Three equal headers lie side by side across a cabinet floor. One spreads compressed air, one brings cooling water to four reactors and one takes it back.

Datum: middle of the length, x along it.
- End plates close and carry the headers, 4,360 mm apart. The headers' axes are 90 mm apart.
- Fittings screw in from above and seal on the face round their threads. Inlet: M33 × 2 at −2,050, hexagon 41 mm. Taps: M20 × 1.5 at −1,310, −160, 0, 990 and 2,140, hexagon 28 mm.
- For the water supply all positions are mirrored about the datum.
- Pressure: air 6 bar, water 4 bar. Water flow about 100 l/min.
- It must not rust.
- 180 a year.

Fittings that seal on a face need a flat, so the header is rectangular tube, not round pipe: 304L, 70 × 50 × 5 mm, sawn to 4,360 mm.

The 41 mm hexagon of the inlet is 47 mm over its corners. With corner radii of 10 mm the 70 mm face has 50 mm of flat; a 60 mm face would have only 40. At 90 mm pitch, neighbouring headers stay 20 mm apart.

All threads are cut straight into the top wall. Its 5 mm gives an M20 × 1.5 just over three turns and the M33 × 2 two and a half; 6 bar pushes on the larger fitting with only 510 N. The same pressure bends the flat wall with about 43 MPa, roughly twice that beside the inlet.

The bore of 60 × 40 mm keeps water at 0.7 m/s, so the taps see nearly equal pressure.

Turned end for end, the same piece has the mirrored pattern that the water supply needs, so one drawing serves all three.

The model, in OpenSCAD:

```openscad
// Utility header.

$fn = 96;

TUBE_COUNT = 4;
TUBE_PITCH = 1150;

function spaced(count, pitch) = [for (k = [0 : count - 1]) (k - (count - 1) / 2) * pitch];

MAIN = [70, 50, 5];     // width, height, wall
MAIN_LENGTH = 4360;
MAIN_TAP_Y = 415;
MAIN_INLET_Y = -2050;
MAIN_TAP = [20, 1.5];   // thread diameter, pitch
MAIN_INLET = [33, 2];
eps = 0.1;

module rounded(w, h, r) {
    offset(r = r)
        square([w - 2 * r, h - 2 * r], center = true);
}

module hollow_section(section) {
    w = section[0];
    h = section[1];
    wall = section[2];
    difference() {
        rounded(w, h, 2 * wall);
        rounded(w - 2 * wall, h - 2 * wall, wall);
    }
}

// Hollow section along x about its middle, with holes [x, y, d] in its +z wall.
module box_tube(length, section, top = []) {
    h = section[1];
    wall = section[2];
    difference() {
        rotate([90, 0, 90])
            linear_extrude(length, center = true)
                hollow_section(section);
        for (hole = top)
            translate([hole[0], hole[1], h / 2 - 2 * wall])
                cylinder(d = hole[2], h = 2 * wall + eps);
    }
}

MAIN_TAPS = [for (y = spaced(TUBE_COUNT, TUBE_PITCH)) y + MAIN_TAP_Y, 0];

module utility_header() {
    box_tube(MAIN_LENGTH, MAIN, top = [
        [MAIN_INLET_Y, 0, MAIN_INLET[0]],
        for (x = MAIN_TAPS) [x, 0, MAIN_TAP[0]]
    ]);
}

utility_header();
```
